A rotary table is cranked round by hand through this wheel, which also clamps the reading dial on the shaft. Stations run outward from the dial's clamping face.

- Shaft: 19.97 mm across, ending at 30.5 mm, with a 6 x 6 x 25 key standing 2.5 mm proud. An M8 thumb screw enters its end; the head is 30 mm across and 6 mm high.
- Dial: surrounds the clamping face with a recess 52 mm across and 21 mm deep.
- Tightening the thumb screw must press the wheel on the dial.
- Handle: a pin with 14 mm of M12 thread.
- Turning the shaft takes up to about 6.5 N m. The hand should need no more than 100 N; a 200 N pull must break nothing.
- The tilt scale passes 97 mm from the shaft's axis.
- Coolant and chips; 30 a year.

Hand force sets the handle radius. At 75 mm, 6.5 N m needs 87 N; at 60 mm it would need 108 N. A 188 mm disc leaves 13 mm of steel outside the M12 thread and passes the tilt scale with 3 mm to spare. At 15.5 mm thick, it takes all of the pin's 14 mm thread without letting it through to the dial.

The wheel is turned from C45 as a plain disc with a hub, and the keyway is broached. A 200 N pull gives 15 N m, or 1.5 kN on the key. Over 19 x 2.5 mm that is 32 MPa, which is little for steel.

The 48 mm hub reaches into the dial's recess and presses on its web. It is 31.5 mm long, 1 mm more than the shaft beneath it, so the thumb screw pulls on the wheel and not on the shaft's end. A recess 56 mm across and 7 mm deep keeps the screw's head below the face, away from the turning hand, with 13 mm around it for fingertips.

CAD program (CadQuery, mm):

```python
"""Handwheel. Stations run along Z from the middle of the table; the dial's clamping face is at 360."""

import cadquery as cq

KEY_WIDTH, KEY_DEPTH = 6, 2.8
HUB_BORE = 20
HUB_D = 48
RECESS_D = 56
WHEEL_X = 383
HANDLE_X = 398.5
HANDWHEEL_D = 188
HANDLE_R = 75
HUB_X, HUB_END = 360, 391.5
PIN_M = 12

HANDWHEEL = [
    (HUB_BORE / 2, HUB_X),
    (HUB_D / 2, HUB_X),
    (HUB_D / 2, WHEEL_X),
    (HANDWHEEL_D / 2, WHEEL_X),
    (HANDWHEEL_D / 2, HANDLE_X),
    (RECESS_D / 2, HANDLE_X),
    (RECESS_D / 2, HUB_END),
    (HUB_BORE / 2, HUB_END),
]

wheel = cq.Workplane("XZ").polyline(HANDWHEEL).close().revolve(360, (0, 0, 0), (0, 1, 0))

# chamfers: bore, rim, hub end, recess mouth
wheel = wheel.edges(cq.selectors.RadiusNthSelector(0)).chamfer(0.5)
wheel = wheel.edges(cq.selectors.RadiusNthSelector(-1)).chamfer(1.5)
wheel = wheel.faces("<Z").edges(cq.selectors.RadiusNthSelector(-1)).chamfer(1)
wheel = wheel.faces(">Z").edges(cq.selectors.RadiusNthSelector(0)).chamfer(0.5)

keyway = cq.Workplane("XY").box(
    HUB_BORE / 2 + KEY_DEPTH, KEY_WIDTH, 1000, centered=(False, True, True)
)
wheel = wheel.cut(keyway)

# handle pin hole
wheel = wheel.faces(">Z").workplane(origin=(0, -HANDLE_R, HANDLE_X)).hole(PIN_M)

result = wheel
```
